We need the deck plate of a boat's watertight cockpit. Forward from the transom's inner face, along the plate's underside, the bulkhead is at 1,829 mm; side frames stand 1,864 mm apart. Bearers 40 mm wide cross below at 240, 640, 1,041 and 1,441 mm, and a ledge supports the forward end. The side linings have feet that reach 30 mm inboard of the frames. A stiffener on the transom, 660 by 12 mm in plan, passes down through it. Four bought hatches need cut-outs 310 long by 410 wide, centred at 841 and 1,241 mm, 420 mm off centre; a fifth needs 160 by 260 mm at 132 mm on the centreline. Cables pass at 70 mm, 560 off centre each side, two hoses at 133 mm, 480 and 620 to port. Batteries and fuses are screwed down near the stern, in two boxes with sealed lids, which are welded to the plate and also cover the cable and hose holes. A foot brings 1,000 N. Thirty are built yearly.

One plate without joints keeps the pan tight. I take 4 mm 5052-H32, which welds well. Between bearers the clear span is 360 mm; a strip as wide as that, held at both ends, sees 1,000 N × 0.36 m / 8 = 45 Nm, or about 47 MPa. At the edge of a large hatch opening only about half that width helps, and the stress doubles to about 94 MPa; 5052-H32 is sure of about 160 before it yields. At 3 mm that edge would see about 167 MPa, and a hard step there could leave a dent. The fourth millimetre adds 7.5 kg and raises the top face. So I ask the linings' designer to take 1 mm off their height, and the transom's to set the scuppers and their flap holes 1 mm higher.

The plate is 1,852 mm wide and ends 6 mm short of frames and bulkhead, so it drops into a hull that welding has pulled. The linings and the ledge lap those gaps and take the seams. A recess 662 mm wide and 12 mm deep clears the stiffener.

The laser cuts everything in one go. The hatch openings have 20 mm corners, which spread the stress, and the four large ones lie between bearers with about 25 mm to spare. Four 40 mm holes take grommets for cables and hoses, of the kind made for 4 mm plate. The 3.2 mm pilots for battery straps and fuse holders place those parts without measuring. But the aft fuse pilot on each side, at 245 mm, lies over the first bearer, and the 9.5 mm screws would stop on its wall. So both are drilled on through that wall at 3.2 mm as soon as the plate is welded in, with the plate as the guide.

The model, in build123d:

```python
"""Cockpit deck."""

from math import cos, radians, sin, tan
from build123d import *

def sn(angle):
    return sin(radians(angle))


def cs(angle):
    return cos(radians(angle))


def tg(angle):
    return tan(radians(angle))


def level(z):
    return Plane.XY.offset(z)


def meet(one, other):
    """The point on the centre plane where two athwartship planes cross."""
    way = one.z_dir.cross(Vector(0, 1, 0))
    return one.origin + way * ((other.origin - one.origin).dot(other.z_dir) / way.dot(other.z_dir))


SIDES = (1, -1)  # port, starboard
PILOT = {2.9: 2.3, 4.2: 3.2, 4.8: 3.7}  # pilot holes of tapping screws
BEAM = 2050
SIDE_H = 750
SIDE_T = 3
END_T = 4
DECK_T = 4  # 3 could yield under a foot at the edges of the large hatch openings
GUN_H = 30
OVERHANG = 30
VEE_H = 30
TRANSOM_RAKE = 10
Z_BOTTOM = VEE_H
Z_SHEER = Z_BOTTOM + SIDE_H
Z_TOP = Z_SHEER - GUN_H
Y_INSIDE = BEAM / 2 - OVERHANG - SIDE_T
TRANSOM = Plane((OVERHANG + (Z_TOP - Z_BOTTOM) * tg(TRANSOM_RAKE), 0, Z_BOTTOM), (0, 1, 0), (cs(TRANSOM_RAKE), 0, sn(TRANSOM_RAKE)))
TRANSOM_IN = TRANSOM.offset(END_T)
DOUBLER_T = 12
DOUBLER = [(200, 0), (330, -200), (330, -310), (200, -438)]  # port half of the stiffener on the transom: out from the centreline, and up from its top edge
UPRIGHT_W = 60
RIB_X = 360
RIB_PITCH = 400
RIB_COUNT = 10
RIB_XS = [RIB_X + k * RIB_PITCH for k in range(RIB_COUNT)]
BAY_XS = [x + RIB_PITCH / 2 for x in RIB_XS[:-1]]
Y_UPRIGHT = Y_INSIDE - UPRIGHT_W
FIT_GAP = 6  # the plate ends so far short of the side frames and the bulkhead
Y_DECK = Y_UPRIGHT - FIT_GAP
Z_DECK, DECK_SLOPE = 262, 2.5  # it still falls aft with two asleep in the bow
DECK = Plane(meet(TRANSOM_IN, level(Z_DECK)), (cs(DECK_SLOPE), 0, sn(DECK_SLOPE)), (-sn(DECK_SLOPE), 0, cs(DECK_SLOPE)))
BIN_Y = 420
BIN_BAYS = (1, 2)
BIN_HATCH, PUMP_HATCH, PUMP_HATCH_X, OPENING_R = (310, 410), (260, 160), 132, 20  # cut-outs of the watertight hatches: along and across their hinges
CABLE_HOLE = 40
CABLE_HOLE_AT = (70, 560)
X_CABIN = 1960
AFT_LEAN = 3
GRP_T = 5
AFT = Plane((X_CABIN, 0, Z_SHEER), (0, -1, 0), (-cs(AFT_LEAN), 0, sn(AFT_LEAN)))
WALL = AFT.offset(-GRP_T)
BULKHEAD = WALL.offset(-GRP_T)
DECK_L = (meet(DECK, BULKHEAD) - DECK.origin).length
BATTERY_AT = (300, 770)
STRAP_Y = 110
FUSE_AT = (300, 540)
FUSE_PITCH = 110
PUMP_AT = (262, -35)
Z_NOZZLE = 70
OUTLET_YS = (480, 620)


def on_deck(x):
    """The distance along the deck of the station x."""
    return (x - DECK.origin.X) / cs(DECK_SLOPE)


BIN_PLACES = [(on_deck(BAY_XS[bay]), k * BIN_Y) for bay in BIN_BAYS for k in SIDES]
DECK_HATCHES = ([(BIN_HATCH, Pos(x, y) * Rot(Z=0 if y > 0 else 180)) for x, y in BIN_PLACES]
                + [(PUMP_HATCH, Pos(PUMP_HATCH_X, 0) * Rot(Z=-90))])  # the bins' lids open outboard, the pump's forward
HOSE_FEET = [Vector(PUMP_AT[0], y, Z_NOZZLE) for y in OUTLET_YS]
HOSE_HOLES = [(DECK.to_local_coords(foot).X, foot.Y) for foot in HOSE_FEET]
STRAP_SCREWS = [(BATTERY_AT[0], k * BATTERY_AT[1] + j * STRAP_Y) for k in SIDES for j in SIDES]
FUSE_SCREWS = [(FUSE_AT[0] + j * FUSE_PITCH / 2, k * FUSE_AT[1]) for k in SIDES for j in SIDES]  # the aft two are drilled on through the bearer's wall
DOUBLER_FACE = TRANSOM_IN.offset(DOUBLER_T)


def round_opening(opening, grow=0):
    with BuildSketch() as outline:
        RectangleRounded(opening[0] + 2 * grow, opening[1] + 2 * grow, OPENING_R + grow)
    return outline.sketch


with BuildPart() as deck:
    with BuildSketch():
        Rectangle(DECK_L - FIT_GAP, 2 * Y_DECK, align=(Align.MIN, Align.CENTER))
        Rectangle(on_deck(meet(DECK, DOUBLER_FACE).X), 2 * DOUBLER[1][0] + 2, align=(Align.MIN, Align.CENTER), mode=Mode.SUBTRACT)
        for opening, place in DECK_HATCHES:
            with Locations(place):
                add(round_opening(opening), mode=Mode.SUBTRACT)
    extrude(amount=DECK_T)
    with Locations([(CABLE_HOLE_AT[0], k * CABLE_HOLE_AT[1]) for k in SIDES], HOSE_HOLES):
        Hole(CABLE_HOLE / 2)
    with Locations(STRAP_SCREWS + FUSE_SCREWS):
        Hole(PILOT[4.2] / 2)

result = deck.part
```
